We need the centre body of a floating oil skimmer head, 300 a year. It hangs under water in coolant or wash water at up to 60 °C. Take its upright axis and mid-plane as datum.

- A stainless tube, 16 mm outside, stands on the axis. It must slide by hand without grease, and lock at any height against 50 N along it, cold or hot, with a hex key from the side. The tube carries a weir 51 mm across, which may rock 1 mm at most when released.
- Three M6 threaded arms come in radially on the mid-plane at 120°. Their ends lie 25.5 mm from the axis. Each has a lock nut that bears 41.8 mm from the axis and is tightened with 4 N m.
- A knock on an arm's float brings up to 3.1 N m of bending or 2.6 N m of twist.

Every gram costs buoyancy: 150 g at most.

Sliding dry on steel and staying under 150 g both point to acetal: this body weighs about 112 g, and in steel it would weigh 630 g. It is turned from rod, 83 × 16 mm, then drilled on the mill.

The bore is 16.15 mm. Over 15.4 mm of land its 0.15 mm of play lets the weir rock 0.5 mm.

Acetal would creep under a jammed nut, so each arm gets a headed steel insert in an 8 mm hole. The seat is 1 mm deep and the head 1.3 mm thick, so the nut bears on steel at 41.8 mm. The holes are 19 mm deep: they clear the arm ends and stop 14 mm short of the bore.

The tube is locked by an M5 screw midway between two arms. Only the 11 mm next to the bore is threaded; the rest is 5.5 mm clearance. A short path between thread and tube keeps the clamp from opening much as the plastic warms. It still opens a little: from 20 to 60 °C, the 21.5 mm of acetal between the bore's far side and mid-thread outgrows the steel by 21.5 × 40 × 0.000093 = 0.08 mm, which can cost most of the grip. So the screw is tightened with 1.5 N m at the bath's temperature, not cold on the bench.

The part in build123d (millimetres):

```python
"""Hub."""

from build123d import *

FLOATS = 3
INSERT_D = 8
HUB_D, HUB_T, HUB_EDGE_R = 83, 16, 1
TUBE_PLAY = 0.15  # of the stock tube in the bore
HUB_DRILL_L = 19
INSERT_SEAT_D, INSERT_SEAT_L = 10, 1  # the head stands proud, so that the nut doesn't load the plastic
CLAMP_CLEAR_D, CLAMP_THREAD_L = 5.5, 11  # threaded only next to the bore, where warmth opens the clamp least
ARM_ANGLES = [90 + i * 360 / FLOATS for i in range(FLOATS)]
CLAMP_ANGLE = 270  # midway between two arms
TUBE_D = 16
EDGE_BREAK = 0.3
SCREW_D = 5
HUB_BORE = TUBE_D + TUBE_PLAY
CLAMP_CLEAR_L = (HUB_D - HUB_BORE) / 2 - CLAMP_THREAD_L
UPWARD = (Align.CENTER, Align.CENTER, Align.MIN)


def rim_plane(angle, radius=HUB_D / 2):
    """Plane at the hub's rim; its normal points at the hub's axis."""
    outward = Vector(1, 0, 0).rotate(Axis.Z, angle)
    return Plane(outward * radius, x_dir=(0, 0, 1), z_dir=-outward)


with BuildPart() as hub:
    Cylinder(HUB_D / 2, HUB_T)
    fillet(hub.edges().filter_by(GeomType.CIRCLE), HUB_EDGE_R)
    Hole(HUB_BORE / 2)
    chamfer(hub.edges(Select.LAST).filter_by(GeomType.CIRCLE), EDGE_BREAK)
    with Locations(*[-rim_plane(angle) for angle in ARM_ANGLES]):
        CounterBoreHole(INSERT_D / 2, INSERT_SEAT_D / 2, INSERT_SEAT_L, HUB_DRILL_L)  # the arms stop short of the bore
    with Locations(rim_plane(CLAMP_ANGLE)):
        Cylinder(SCREW_D / 2, HUB_D / 2, align=UPWARD, mode=Mode.SUBTRACT)
        Cylinder(CLAMP_CLEAR_D / 2, CLAMP_CLEAR_L, align=UPWARD, mode=Mode.SUBTRACT)

result = hub.part
```
